Fitted to a 2 g hobby servo, this pinion tilts a drone's camera by driving a 30-tooth acetal gear of module 0.5 and 20° pressure angle, 2.5 mm wide, whose axis is 13.5 mm away. Taking the gear's inner face as zero and outward as positive, the servo's output is 3 mm across with a flat 1.1 mm from its axis, runs from -1.5 to 0.3 mm, and is tapped for a 1.4 mm screw with a head 2.7 mm across. The servo stalls at 20 N mm, reverses often and gets no lubricant; yearly need is 100,000.

With 30 teeth at 13.5 mm centres, the pinion must have 24. Its face is 2.5 mm wide, like the gear's, and stall puts 20 / 6 = 3.3 N on the teeth.

Any slack on the output would show each time the servo reverses. The bore is therefore 0.1 mm under the output's size, with a matching flat, and is pressed on; a small cone at its mouth starts it. A collar 5.4 mm across extends the bore 1.5 mm toward the servo, so the bore gets 1.8 mm of length without a wider gear. The cone takes the first 0.3 mm of the flat, which leaves 1.5 mm of it to drive.

The screw clamps a floor 1.1 mm thick at the end of the bore. Its head sits in a 3 mm recess in the outer face.

The teeth are thinned a little, and with a mate cut alike the pair has 0.12 mm of backlash, so it won't bind if the centres come out slightly close. Acetal can run dry, but plain grades wear and squeak against each other, and the gear is acetal too, so the pinion takes a PTFE-filled grade. It is injection moulded, and gated on the outer face between recess and teeth.

CAD program (CadQuery, mm):

```python
"""Servo pinion."""

import math
import cadquery as cq

LEAD_IN = 0.3
PLAY = 0.2  # on diameter, round the screw
MODULE = 0.5
PINION_TEETH = 24
GEAR_W = 2.5
BACKLASH = 0.12
SPLINE_D = 3
SPLINE_FLAT = 1.1
SPLINE_Z = (-1.5, 0.3)
HORN_SCREW_D = 1.4
HORN_SEAT = 1.4


def gear_plan(teeth, phase):
    """Involute teeth of 20 degrees, the first one phase degrees past +y."""
    pitch = MODULE * teeth / 2
    base, tip, root = pitch * math.cos(math.radians(20)), pitch + MODULE, pitch - 1.25 * MODULE

    def involute(r):
        a = math.acos(base / max(r, base))
        return math.tan(a) - a

    def half(r):
        return math.degrees((math.pi * MODULE - BACKLASH) / 4 / pitch + involute(pitch) - involute(r))

    def at(r, side, k):
        a = math.radians(90 + phase + 360 * k / teeth + side * half(r))
        return r * math.cos(a), r * math.sin(a)

    plan = cq.Workplane("XY").moveTo(*at(root, 1, -1))
    for k in range(teeth):
        plan = (
            plan.lineTo(*at(root, -1, k))
            .lineTo(*at(base, -1, k))
            .threePointArc(at(pitch, -1, k), at(tip, -1, k))
            .lineTo(*at(tip, 1, k))
            .threePointArc(at(pitch, 1, k), at(base, 1, k))
            .lineTo(*at(root, 1, k))
        )
    return plan.close()


def spline(more=0):
    height = SPLINE_Z[1] - SPLINE_Z[0]
    flat = SPLINE_FLAT + more / 2
    return (
        cq.Workplane("XY", origin=(0, 0, SPLINE_Z[0]))
        .circle((SPLINE_D + more) / 2)
        .extrude(height)
        .intersect(
            cq.Workplane("XY", origin=(-2, -2, SPLINE_Z[0])).box(flat + 2, 4, height, centered=False)
        )
    )


def make_servo_pinion():
    hub = cq.Workplane("XY", origin=(0, 0, SPLINE_Z[0])).circle((SPLINE_D + 2.4) / 2).extrude(-SPLINE_Z[0])
    lead_in = cq.Solid.makeCone(
        (SPLINE_D + 0.4) / 2, (SPLINE_D - 0.2) / 2, LEAD_IN, cq.Vector(0, 0, SPLINE_Z[0])
    )
    return (
        gear_plan(PINION_TEETH, 180 / PINION_TEETH)
        .extrude(GEAR_W)
        .union(hub)
        .cut(spline(-0.1))
        .cut(cq.Workplane(obj=lead_in))
        .faces(">Z")
        .workplane(origin=(0, 0, GEAR_W))
        .cboreHole(HORN_SCREW_D + PLAY, 3, GEAR_W - HORN_SEAT, depth=GEAR_W)
    )


result = make_servo_pinion()
```
